- Last link of a small robot arm, between wrist and tool flange; houses buttons, a socket and a circuit board. Datum: tool face, z toward the wrist.
- Tool flange: Ø62.98, z = 0 to 10, its first 6 mm free. Eight M3 screws on Ø54 from 22.5°, 5.5 mm into the body; Ø3 dowel at 180°, standing 3 out. Its M6 holes on Ø50 are open at the back and must be shut off from the inside.
- Wrist collar at z = 31.5: Ø80, Ø56 bore, four M3 threads on Ø71 from 45°; Ø3 dowel on Ø63 at 11.25°, standing 3 out.
- Board: Ø55, in the collar, three M2.5 screws on Ø48.5 from 90°.
- At z = 19: M12 buttons at 90 and 270° (thread 12 long, head Ø14 × 2.8, not standing out); M14 socket at 0° (thread 16 long, hexagon 16).
- 28 N m peak. It comes off from the tool's side.

The button and socket threads need a thick wall, so I turn the body from hollow 6061 bar: Ø80 outside, Ø43 bore, 25.5 mm long. A casting would need a die and the same machining.

The buttons sit in Ø16 wells, 36.5 mm from the axis, so their heads end 0.7 mm below the surface. The socket's seat lies at 37.5 mm, which leaves exactly 16 mm of wall for its thread.

In front, a Ø63 pocket 4 mm deep centres the flange. A lip narrows the bore to Ø40 there, so nearly 2 mm of metal shuts the flange's M6 holes off from the inside, where the plain bore would leave 0.5 mm. At the back a Ø55.95 spigot, 2 mm long, enters the collar and carries the board's threads.

Four M3 × 30 screws run right through from the tool's side, their heads sunk. At 2.3 kN each they hold 4 × 2,300 × 0.12 × 0.0355 = 39 N m, above the 28 asked.

The part in FreeCAD (millimetres):

```python
"""Tool body. Its z = 0 is its front face, 6 mm behind the tool face; z points toward the wrist."""

import math
import FreeCAD as App
import Part
from FreeCAD import Vector

TOOL_REACH = 100  # J5 to the tool face
SPIGOT_PLAY = 0.05  # off the spigot
LEAD = 0.5  # lead-in chamfer
EDGE = 0.3  # broken edge
CLEAR = {2.5: 2.9, 3: 3.4, 4: 4.5, 5: 5.5, 6: 6.6}
SINK = {2.5: 5.4, 3: 6, 4: 7.5}  # counterbores
DOWEL_ANGLE = 11.25
DOWEL_SLIP, DOWEL_ROOM = 3.02, 4  # the hole that slips over it
PORT_SCREWS, PORT_START = 8, 22.5

SMALL_OD = 80
SMALL_FRONT = 54  # crossing of the axes to the output seam
SMALL_PORT_BORE = 56
SMALL_PORT_PCD = 63
CAP_THREAD = 6
SHORT_THREAD = 7
COLLAR_L, TOOL_STEP = 14.5, 6
TOOL_BODY_L = TOOL_REACH - SMALL_FRONT - COLLAR_L - TOOL_STEP
TOOL_D = 63
TOOL_FLANGE_T = 10
TOOL_SCREW_PCD = 54
TOOL_BORE, COLLAR_PCD, COLLAR_SCREWS, COLLAR_START, COLLAR_SINK = 43, 71, 4, 45, 3.5
TOOL_LIP_D, TOOL_LIP = 40, 1.5  # shuts the flange's four threads off from the inside
TOOL_BOARD_PCD = 48.5
TOOL_BOARD_START = 90
TOOL_SPIGOT = 2
BUTTON_Z = 13
BUTTON_SEAT = 36.5
BUTTON_SPOT = 16
BUTTON_M = 12
OUTLET_SEAT = 37.5
OUTLET_SPOT = 19
OUTLET_M = 14
UP, DOWN = Vector(0, 0, 1), Vector(0, 0, -1)


def chamfered(points):
    """Corners (r, z) of an outline; a third number breaks that corner by so much."""
    out = []
    for k, (r, z, *size) in enumerate(points):
        for other in (points[k - 1], points[(k + 1) % len(points)]) if size else ():
            share = size[0] / math.dist((r, z), other[:2])
            out.append((r + (other[0] - r) * share, z + (other[1] - z) * share))
        if not size:
            out.append((r, z))
    return out


def half_section(points):
    """The face that is revolved about z."""
    corners = [Vector(r, 0, z) for r, z in chamfered(points)]
    return Part.Face(Part.makePolygon(corners + corners[:1]))


def circle_of(pcd, count, start=0, z=0):
    """Points spaced evenly on a circle."""
    turns = [math.radians(start + 360 * k / count) for k in range(count)]
    return [Vector(pcd / 2 * math.cos(a), pcd / 2 * math.sin(a), z) for a in turns]


def well(way, seat, spot, bore):
    """A flat seat in the barrel, sunk from outside along way, and the hole through its middle."""
    centre = way * seat + Vector(0, 0, BUTTON_Z)
    return [Part.makeCylinder(spot / 2, 5, centre, way),
            Part.makeCylinder(bore / 2, 20, centre, way * -1)]


def hole_mouths(part):
    """The rims of the four screw holes in the face toward the tool."""
    return [e for e in part.Edges
            if isinstance(e.Curve, Part.Circle)
            and abs(e.CenterOfMass.z) < 1e-3
            and abs(e.Curve.Radius - SINK[3] / 2) < 1e-3]


def well_rims(part):
    """The edges where the wells break through the barrel."""
    return [e for e in part.Edges
            if all(abs(math.hypot(v.X, v.Y) - SMALL_OD / 2) < 1e-2 and 1 < v.Z < TOOL_BODY_L - 1
                   for v in e.Vertexes)]


def tool_body_outline():
    r, spigot, sunk = SMALL_OD / 2, (SMALL_PORT_BORE - SPIGOT_PLAY) / 2, TOOL_FLANGE_T - TOOL_STEP
    return [(TOOL_BORE / 2, sunk + TOOL_LIP), (TOOL_LIP_D / 2, sunk + TOOL_LIP), (TOOL_LIP_D / 2, sunk, EDGE),
            (TOOL_D / 2, sunk), (TOOL_D / 2, 0, EDGE), (r, 0, 0.8), (r, TOOL_BODY_L, 0.1), (spigot, TOOL_BODY_L),
            (spigot, TOOL_BODY_L + TOOL_SPIGOT, LEAD), (TOOL_BORE / 2, TOOL_BODY_L + TOOL_SPIGOT, EDGE)]


sunk = TOOL_FLANGE_T - TOOL_STEP
body = half_section(tool_body_outline()).revolve(Vector(0, 0, 0), UP, 360)

holes = []
for p in circle_of(TOOL_SCREW_PCD, PORT_SCREWS, PORT_START, sunk):
    holes.append(Part.makeCylinder(3 / 2, SHORT_THREAD, p, UP))
for p in circle_of(TOOL_SCREW_PCD, 1, 180, sunk):
    holes.append(Part.makeCylinder(DOWEL_SLIP / 2, DOWEL_ROOM, p, UP))
for p in circle_of(SMALL_PORT_PCD, 1, DOWEL_ANGLE, TOOL_BODY_L):
    holes.append(Part.makeCylinder(DOWEL_SLIP / 2, DOWEL_ROOM, p, DOWN))
for p in circle_of(COLLAR_PCD, COLLAR_SCREWS, COLLAR_START):  # from the tool's side: the body comes off with its board
    holes.append(Part.makeCylinder(CLEAR[3] / 2, TOOL_BODY_L, p, UP))
    holes.append(Part.makeCylinder(SINK[3] / 2, COLLAR_SINK, p, UP))
for p in circle_of(TOOL_BOARD_PCD, 3, TOOL_BOARD_START, TOOL_BODY_L + TOOL_SPIGOT):
    holes.append(Part.makeCylinder(2.5 / 2, CAP_THREAD, p, DOWN))
for way in (Vector(0, 1, 0), Vector(0, -1, 0)):
    holes += well(way, BUTTON_SEAT, BUTTON_SPOT, BUTTON_M)
holes += well(Vector(1, 0, 0), OUTLET_SEAT, OUTLET_SPOT, OUTLET_M)
body = body.cut(holes)

result = body.makeChamfer(EDGE, hole_mouths(body) + well_rims(body))
Part.show(result)
```
